The deadbolt of a gate lock is two 12 mm bars on a sliding carrier. Design the carrier. Datum: the lock's centre at the bolt's mid-height, x toward the bars' tips.
- It slides 20 mm in two steps, on a fixed 6.5 mm square post at (0, 22.5), between seats at z = ±8.25.
- Bars at y = 7.5 and 23.5, with 5 mm spigots. Their guide plate begins at x = 46.5.
- Crank pins of 4 mm, one from above and one from below, turn at 7 mm radius about (0, -6.5). One covers z = -8.65 to 0.65, the other 1.15 to 10.45. Each turn must move the carrier 10 mm.
- It holds pivots for a lever at (16, 1) and for a catch at (15, 25.5), both inside it. They are 8 mm across, with a 4 mm spigot at the lower end. With the bolt drawn, the cranks also rock the lever; at rest a lug on it lies against the carrier's edge at y = -5.5, near x = 20.
- A stop stands at x = -30.6.
- 4 N·m from a side load on the bars.
- 60,000 a year.

Two cranks that work at different heights suggest a U: one leg for each, with lever and catch between them. It is folded from 2 mm S355 and is 16 mm high, with 0.25 mm of play at each seat.

Both legs have the same notches, 6 mm wide at a 10 mm pitch. Their floors at y = 3 clear the cranks' sweep by 0.5 mm.

The slot is 6.8 mm wide. Its rear end meets the post after 20.6 mm, so a crank slightly out of place cannot jam the bolt. At the front it runs on, so that the carrier can be dropped over the post further back and the bars then pushed into their guides.

The web's face is at x = 25.5, 1 mm short of the guide plate when thrown. The legs are 12 mm apart, as wide as the bars, but the bends' 4 mm outer radius leaves only 8 mm of flat web behind each bar, so the 4 N·m reaches the legs by bending the web, half of it to each side. The bending is greatest behind the bar's middle, where the 5.1 mm spigot hole leaves 6.9 mm of a strip as wide as the bar. That yields right through at 355 × 6.9 × 2² / 4 = 2450 N·mm, against 2000 N·mm, so it holds with 22% in hand.

A progressive die notches and folds the part; holes beside the bends are drilled afterwards.

The model, in FreeCAD:

```python
"""Carrier."""

import FreeCAD as App
import Part
from FreeCAD import Vector
from math import sqrt

PLATE = 2
SLIP = 0.1
CASE_L = 100
END_X = CASE_L / 2
PLUG_Y = -6.5
CRANK_R = 7
CRANK_D = 4
POSTS = [(0, 22.5), (0, -34)]
POST_W = 6.5
POST_R = 0.5
GUIDE_Y = POSTS[0][1]
STEP, STEPS, NOTCH_W, NOTCH_Y, NOTCH_R, TOOTH_R = 10, 2, 6, 3, 2.5, 1.9
CARRIER_H = 16
WEB_X = 25.5
TAIL_X = -30
EAR_X = 9.5
CARRIER_Y = (-5.5, 33.5)
BARS_Y = (7.5, 23.5)
BAR_SPIGOT = 5
SLOT_W, LEAD_IN = POST_W + 0.3, 4  # the slot runs on by LEAD_IN, so that the bars can enter their holes
OVERRUN = 0.6  # at each stop, so that a crank a little off its place can't jam
LEVER_AT, TUMBLER_AT = (16, 1), (15, 25.5)  # the tumbler is the catch; its pivot lies above the teeth that hold it on the post, so that an end load draws them in
PIVOT_D = 8
PIVOT_SPIGOT = 4
LEG_IN = CARRIER_H / 2 - PLATE
SLOT_ENDS = (-STEPS * STEP - OVERRUN - POST_W / 2, LEAD_IN + SLOT_W / 2)
STATIONS = [-(i + 0.5) * STEP for i in reversed(range(STEPS))]  # the carrier's notches and the tumbler's teeth
RACK_Y = PLUG_Y + sqrt((CRANK_R + CRANK_D / 2 + TOOTH_R) ** 2 - ((STEP + NOTCH_W) / 2 + TOOTH_R) ** 2) - TOOTH_R
PIVOTS, PIVOT_HOLES = [LEVER_AT, TUMBLER_AT], {1: PIVOT_D + SLIP, -1: PIVOT_SPIGOT + SLIP}  # in the upper and the lower leg


def plate(corners):
    """A block as high as the carrier, from corners given as (x, y, radius)."""
    points = [Vector(x, y, -CARRIER_H / 2) for x, y, r in corners]
    body = Part.Face(Part.makePolygon(points + points[:1])).extrude(Vector(0, 0, CARRIER_H))
    for x, y, r in corners:
        if r:
            corner = Vector(x, y, 0)
            edge = min(body.Edges, key=lambda e: e.CenterOfMass.distanceToPoint(corner))
            body = body.makeFillet(r, [edge])
    return body


def carrier_leg():
    """One leg's outline from the web's far end: tail, notched edge, room for the crank as it rocks the lever, and the lever's ear."""
    flank = [(NOTCH_Y, NOTCH_R), (RACK_Y, TOOTH_R)]
    notches = [(x + side * NOTCH_W / 2, y, r) for x in (*STATIONS, STEP / 2) for side in (-1, 1) for y, r in flank[::side]]
    return [(TAIL_X, CARRIER_Y[1], 2), (TAIL_X, RACK_Y, TOOTH_R), *notches[:-2], (EAR_X, NOTCH_Y, NOTCH_R), (EAR_X, CARRIER_Y[0], 5)]


def carrier_slot():
    return [(SLOT_ENDS[i], GUIDE_Y + j * SLOT_W / 2, POST_R + SLIP) for i, j in ((0, -1), (1, -1), (1, 1), (0, 1))]


def sleeve(length, height, radius):
    """A rounded bar along Y, centred half of CASE_L behind the web's face."""
    corner = Vector(WEB_X - END_X - length / 2, -END_X, -height / 2)
    body = Part.makeBox(length, 2 * END_X, height, corner)
    edges = [e for e in body.Edges if abs(e.tangentAt(e.FirstParameter).y) > 0.99]
    return body.makeFillet(radius, edges)


carrier = plate([*carrier_leg(), *[(WEB_X, y, 0) for y in CARRIER_Y]]).cut(plate(carrier_slot()))
channel = sleeve(CASE_L, CARRIER_H, 2 * PLATE).cut(sleeve(CASE_L - 2 * PLATE, 2 * LEG_IN, PLATE))
carrier = carrier.common(channel)

for side, d in PIVOT_HOLES.items():
    for x, y in PIVOTS:
        carrier = carrier.cut(Part.makeCylinder(d / 2, 2 * PLATE, Vector(x, y, side * CARRIER_H / 2 - PLATE)))

for y in BARS_Y:
    carrier = carrier.cut(
        Part.makeCylinder((BAR_SPIGOT + SLIP) / 2, PLATE, Vector(WEB_X - PLATE, y, 0), Vector(1, 0, 0))
    )

result = carrier.removeSplitter()
Part.show(result)
```
